A drone's camera ball hangs in a fork that pans with a motor above and lets the ball tilt. 100 a year.

Datum: the ball's centre, in mm. The camera looks to the front; left and right are as seen from in front.
- Ball: radius 48, with flats at ±39 to the sides; about 0.25 kg. It goes in from below. Its front cap follows from the front, and is 87.3 across at the seam, 20 ahead of the centre.
- Pan rotor: 30 in diameter, from 64 up, with M3 cross threads at 70.
- Tilt motor, right: its face, at 40, is fixed to the fork by three M2.5 screws on a 19 circle.
- Left: an 8 mm pivot pin, bonded in the fork.
- Leads up to 2.4 thick run from the pan shaft to the tilt motor, laid in after assembly and then covered.
- The fixed mount, from 76 up, has a ring groove in its underside, 20 to 22.8 in radius, 3.8 deep and open over 332°, centred at the back. Use it to stop pan just past 150° each way.
- A 5 mm peg, 3 high, stands on the ball's left flat, 16 below centre. Use it to stop tilt just past 30° up and 90° down.
- Rain.

Two hidden stops, a curved lead channel and a spherical hollow would take many set-ups to mill. At 100 a year I print the fork in PA12, in one piece and without a tool.

The hollow has a 49 mm radius and flat sides at ±40 mm, so the ball runs 1 mm clear. Cheeks 10 mm thick carry the motor's screws and the pivot pin; the load is only a few newtons.

A lug spanning 24° stands on the neck. In the mount's 332° groove it can turn (332 − 24) / 2 = 154° each way. A curved groove, 5.8 mm wide, stops the ball's peg about 5° beyond both ends of tilt. A slot from below lets the peg in as the ball is fitted.

The lead channel is 7 mm wide. Under the neck, out to 25 mm from the pan axis, it is closed, and the leads are threaded through. From there on it is open to the outside, so they are laid. A shallow rebate round the open part takes a cover strip.

The part in FreeCAD (millimetres):

```python
"""Yoke. The origin is the ball's centre; x runs to the right, z up, and the camera looks toward -y."""

import math
import FreeCAD as App
import Part
from FreeCAD import Vector

LEAD = 0.5  # lead-in chamfer
BOND = 0.1
BALL_R = 48
BALL_HALF = 39
BALL_SEAM = -20
YOKE_HALF = 50
YOKE_W = 44
NECK_D = 48
NECK_TOP = 75
PAN_HUB = (30, 64)
MOTOR_BORE = 7
CHANNEL_W = 7
STRIP_W = 10
STRIP_T = 1.5
TILT_RANGE = (-30, 90)
OVERRUN = 4
STOP_PLAY = 0.4
PAN_LUG_IN, PAN_LUG_OUT, PAN_LUG_H, PAN_LUG_ARC = 20.4, 22.4, 4, 24  # at the back of the neck; it runs in a rebate of the mount
TILT_PEG_R, TILT_PEG_D, TILT_PEG_H = 16, 5, 3  # on the ball's left flat; it runs in a groove of the yoke
CLEAR = {2: 2.4, 2.5: 2.9, 3: 3.4, 4: 4.5, 5: 5.5, 6: 6.6}
O, X, Y, Z = Vector(0, 0, 0), Vector(1, 0, 0), Vector(0, 1, 0), Vector(0, 0, 1)


def drilled(at, along, d, depth, ream=False):
    at, along = Vector(*at), Vector(along)
    tool = Part.makeCylinder(d / 2, depth + 1, at - along, along)
    if ream:
        tool = tool.fuse(Part.makeCone(d / 2 + LEAD + 1, d / 2, LEAD + 1, at - along, along))
    return tool


def polar(r, degrees):
    return r * math.cos(math.radians(degrees)), r * math.sin(math.radians(degrees))


def circle_of(pcd, count, first=0):
    return [polar(pcd / 2, first + 360 * k / count) for k in range(count)]


def rod(at, along, d, length):
    return Part.makeCylinder(d / 2, length, Vector(*at), along)


def block(xs, ys, zs):
    return Part.makeBox(xs[1] - xs[0], ys[1] - ys[0], zs[1] - zs[0], Vector(xs[0], ys[0], zs[0]))


def outline(points, y=0):
    corners = [Vector(x, y, z) for x, z in points]
    return Part.Face(Part.makePolygon(corners + corners[:1]))


def prism(points, width):
    return outline(points, -width / 2).extrude(Y * width)


TILT_SCREWS = circle_of(19, 3, 30)
NECK_SCREW_Z = 70
NECK_SEAT = 20
TILT_SEAT = 45
YOKE_SIDE = [(YOKE_HALF, 0), (YOKE_HALF, 36), (NECK_D / 2, 55)]
CHANNEL = [(42, -3.5), (52, -3.5), (52, 37), (27, 55), (27, 51), (18, 57.5), (3.5, 60.5), (3.5, 65), (-3.5, 65), (-3.5, 53), (17, 49.6), (42, 32.2)]  # x, z


def pan_lug_section():
    inner, outer, top = PAN_LUG_IN, PAN_LUG_OUT, NECK_TOP + PAN_LUG_H
    return [(inner, NECK_TOP), (outer, NECK_TOP), (outer, top), (inner, top)]


def tilt_groove():
    """The peg's way from stop to stop, and its way in from below."""
    (up, down), width = TILT_RANGE, TILT_PEG_D + 2 * STOP_PLAY
    first, last = up - OVERRUN - 90, down + OVERRUN - 90
    floor, depth = -BALL_HALF - TILT_PEG_H - 2 * STOP_PLAY, TILT_PEG_H + 2 * STOP_PLAY
    inner, outer = TILT_PEG_R - width / 2, TILT_PEG_R + width / 2

    def point(r, degrees):
        return Vector(floor, *polar(r, degrees))

    first_tip = point(TILT_PEG_R, first) + Vector(0, *polar(width / 2, first - 90))
    last_tip = point(TILT_PEG_R, last) + Vector(0, *polar(width / 2, last + 90))
    middle = (first + last) / 2
    way = Part.Wire([
        Part.Arc(point(outer, first), point(outer, middle), point(outer, last)).toShape(),
        Part.Arc(point(outer, last), last_tip, point(inner, last)).toShape(),
        Part.Arc(point(inner, last), point(inner, middle), point(inner, first)).toShape(),
        Part.Arc(point(inner, first), first_tip, point(outer, first)).toShape(),
    ])
    entry = block((floor, floor + depth), (-width / 2, width / 2), (-2 * TILT_PEG_R, -TILT_PEG_R))
    return Part.Face(way).extrude(X * depth).fuse(entry).removeSplitter()


def strip_section(play=0):
    """The skin of the yoke's right arm and shoulder."""
    (x1, z1), (x2, z2) = YOKE_SIDE[1:]
    slope = (z2 - z1) / (x2 - x1)
    depth = STRIP_T + play
    drop = depth * math.hypot(1, slope)
    left, low, inner = NECK_D / 2 + 1 - play, -5 - play, YOKE_HALF - depth
    shoulder = z1 + (left - x1) * slope
    return [(YOKE_HALF, low), (x1, z1), (left, shoulder), (left, shoulder - drop),
            (inner, z1 + (inner - x1) * slope - drop), (inner, low)]


def make_yoke():
    body = prism([*YOKE_SIDE, *((-x, z) for x, z in YOKE_SIDE[::-1])], YOKE_W)
    body = body.makeFillet(3, [e for e in body.Edges if e.CenterOfMass.z > 1 and abs(e.CenterOfMass.y) > 1])
    body = body.fuse(rod((-YOKE_HALF, 0, 0), X, YOKE_W - 0.2, 2 * YOKE_HALF)).removeSplitter()
    body = body.fuse(rod((0, 0, 40), Z, NECK_D, NECK_TOP - 40)).removeSplitter()

    ball = Part.makeSphere(BALL_R + 1)
    ball = ball.fuse(rod((0, 0, 0), -Y, 2 * math.sqrt(BALL_R**2 - BALL_SEAM**2) + 1, BALL_R))  # the ball's face passes here
    ball = ball.common(block((-BALL_HALF - 1, BALL_HALF + 1), (-BALL_R - 2, BALL_R + 2), (-BALL_R - 2, BALL_R + 2)))
    body = body.cut(ball)

    holes = [drilled((0, 0, NECK_TOP), -Z, PAN_HUB[0] + 0.3, NECK_TOP - PAN_HUB[1], True),
             drilled((-YOKE_HALF, 0, 0), X, 8 + BOND, 11)]
    for side in (-1, 1):
        holes.append(drilled((0, side * NECK_D / 2, NECK_SCREW_Z), Y * -side, 6.2, NECK_D / 2 - NECK_SEAT))
        holes.append(drilled((0, side * NECK_SEAT, NECK_SCREW_Z), Y * -side, CLEAR[3], 6))
    for y, z in TILT_SCREWS:
        holes.append(drilled((YOKE_HALF, y, z), -X, 5.2, YOKE_HALF - TILT_SEAT))
        holes.append(drilled((TILT_SEAT, y, z), -X, CLEAR[2.5], 6))
    for hole in holes:
        body = body.cut(hole)

    body = body.cut(prism(CHANNEL, CHANNEL_W))
    body = body.cut(prism(strip_section(BOND), STRIP_W + 2 * BOND))
    body = body.cut(rod((BALL_HALF, 0, 0), X, MOTOR_BORE - 0.2, 5))
    lug = outline(pan_lug_section()).revolve(O, Z, PAN_LUG_ARC)
    lug.rotate(O, Z, 90 - PAN_LUG_ARC / 2)
    body = body.fuse(lug)
    body = body.cut(tilt_groove())
    return body.removeSplitter()


result = make_yoke()
Part.show(result)
```
